A rope guide stands over a crane's elbow, and this piece holds it up. It is welded on the front edge of a 180 wide steel plate. Datum: that front edge, the plate's top and its centre line.

The guide's own base plate, 8 thick, lies 35 above. It is held by four M6 × 16 screws at 24 and 72 either side of centre, 6 behind the front edge. A round cap ends 15 behind the front edge, so stay clear of it.

The rope pushes the guide with up to 2.8 kN, of which 2.7 is rearward, 67 above the plate.

A 5 mm control cable also crosses here toward the front, 48 to the left of centre as seen from the front. As the elbow swings it is bent to either side round whatever it touches in front, and it wants at least a 12 mm bend radius. Indoors; 200 a year.

The post is S235 for welding, milled from flat bar 12 thick, 180 long and 35 high. It uses the plate's full width because it bends about its thin side: 2.7 kN × 67 mm / (180 × 12² / 6) = 42 MPa at the foot, and about the same level with the notch's floor. The 12 mm thickness also leaves 3 mm to the cap and puts the screws in its middle.

A square foot could not pass this load into the plate. The post's front and ends are flush with the plate, so no fillet weld fits there, and one behind would lie on the very edge about which the rope tips the post. The foot's front edge therefore has a 6 mm × 45° chamfer along all 180 mm, to be filled flush with weld. With 4 mm of it counted as throat, 10 mm ahead of the rear edge, the weld then sees 2.7 kN × 67 mm / (10 × 4 × 180) = 25 MPa. The rear edge is pressed down, needs no weld and keeps its 3 mm to the cap.

Four M6 threads, 12 deep, go into the top edge. The screws use 8 mm of them.

The cable passes through a notch 10 wide and 22 deep, open at the top so the cable can be laid in before the base plate closes it. On the front face the notch's flanks and the post's two ends are rounded to 13 mm over the same depth. Whichever way the elbow swings, the cable then bends sideways round a rounding, not a sharp edge. These roundings are the reason for milling; a flat laser cut could not make them.

CAD program (build123d, mm):

```python
"""Guide post. x runs along the plate's front edge from its centre line, y upward from the plate's top, z forward from the post's rear face; the plate's front edge is at z = 12."""

from build123d import *

PITCH = {3: 0.5, 4: 0.7, 5: 0.8, 6: 1, 8: 1.25, 10: 1.5, 12: 1.75, 16: 2, 20: 2.5}
TAP_DRILL = {3: 2.5, 4: 3.3, 5: 4.2, 6: 5, 8: 6.8, 10: 8.5, 12: 10.2, 16: 14, 20: 17.5}
TAP_RUNOUT = 2.5  # pitches of drilled hole under a blind thread
CLEVIS_W = 180
POST_H, POST_T, POST_SCREWS, POST_THREAD = 35, 12, (-72, -24, 24, 72), 12
FAIRLEAD_Y, FAIRLEAD, FAIRLEAD_R = -48, (10, 22), 13  # the cable's notch, width and depth; it and the post's ends are rounded for the cable
POST_CHAMFER = 6  # along the foot's front edge, filled flush with weld
X, Y, Z = Vector(1, 0, 0), Vector(0, 1, 0), Vector(0, 0, 1)
DOWN = (Align.CENTER, Align.CENTER, Align.MAX)


def at(x=0, y=0, z=0, up=Z, along=X):
    """The place whose z axis points along up and whose x axis points along along."""
    return Plane((x, y, z), along, up).location


def bore(d, depth):
    """A blind hole, downward from each active location."""
    Cylinder(d / 2, depth, align=DOWN, mode=Mode.SUBTRACT)


def tapped(d, depth):
    """A blind thread with its drilled run-out, downward from each active location."""
    bore(d, depth)
    bore(TAP_DRILL[d], depth + TAP_RUNOUT * PITCH[d])


POST_LANDS = [(-CLEVIS_W / 2, FAIRLEAD_Y - FAIRLEAD[0] / 2), (FAIRLEAD_Y + FAIRLEAD[0] / 2, CLEVIS_W / 2)]

with BuildPart() as post:
    Box(CLEVIS_W, POST_H, POST_T, align=(Align.CENTER, Align.MIN, Align.MIN))
    chamfer(post.edges().filter_by(Axis.X).group_by(Axis.Y)[0].sort_by(Axis.Z)[-1], POST_CHAMFER)
    with BuildSketch(Plane.XZ.offset(-POST_H)):
        Rectangle(CLEVIS_W, POST_T, align=(Align.CENTER, Align.MIN))
        for first, last in POST_LANDS:
            with Locations(((first + last) / 2, POST_T)):
                RectangleRounded(last - first, 3 * FAIRLEAD_R, FAIRLEAD_R, align=(Align.CENTER, Align.MAX), mode=Mode.SUBTRACT)
    extrude(amount=FAIRLEAD[1], mode=Mode.SUBTRACT)
    with Locations(*[at(y, POST_H, POST_T / 2, Y) for y in POST_SCREWS]):
        tapped(6, POST_THREAD)

result = post.part
```
